This trim frames the lamps and the lens on the front of a spraying drone's camera head, and brings the front flush. It lies on a flat pane in a round-ended recess of 140.8 × 47.8 mm, of which the pane leaves 1.5 mm in depth. Measured from the recess's centre, two 26 mm lamps sit at 51 mm to either side and a 23 mm camera lens in the middle, and all three must stay uncovered. It bears no load but sees sun, rain and spray; the yearly need is 600.

A flat frame at 600 a year doesn't justify a mould, so I laser-cut it from 1.5 mm black acrylic, which fills the recess to its rim. The outline is a round-ended 140.4 × 47.4 mm, which leaves 0.2 mm a side to drop in, and it is bonded to the pane.

The window is a second round-ended shape, 132 × 35 mm. It clears the lamps by 2 mm at the ends and leaves a band 4.2 mm wide there and 6.2 mm along the sides, enough for the adhesive. There are no holes or screws.

CAD program (build123d, mm):

```python
"""Camera bezel."""

from build123d import *

CUT = Mode.SUBTRACT
CAMERA_W, CAMERA_H, CAMERA_DEPTH, CAMERA_NECK = 144, 51, 32, 17
BEZEL_WINDOW = (132, 35)
CAMERA_FRONT = CAMERA_NECK + CAMERA_DEPTH
FACE_Z, FACE_T, FACE_RIM = CAMERA_FRONT - 3.5, 2, 1.6
FACE_SIZE = (CAMERA_W - 2 * FACE_RIM - 0.4, CAMERA_H - 2 * FACE_RIM - 0.4)
BEZEL_T = CAMERA_FRONT - FACE_Z - FACE_T

with BuildPart() as bezel:
    with BuildSketch():
        SlotOverall(*FACE_SIZE)
        SlotOverall(*BEZEL_WINDOW, mode=CUT)
    extrude(amount=BEZEL_T)

result = bezel.part
```
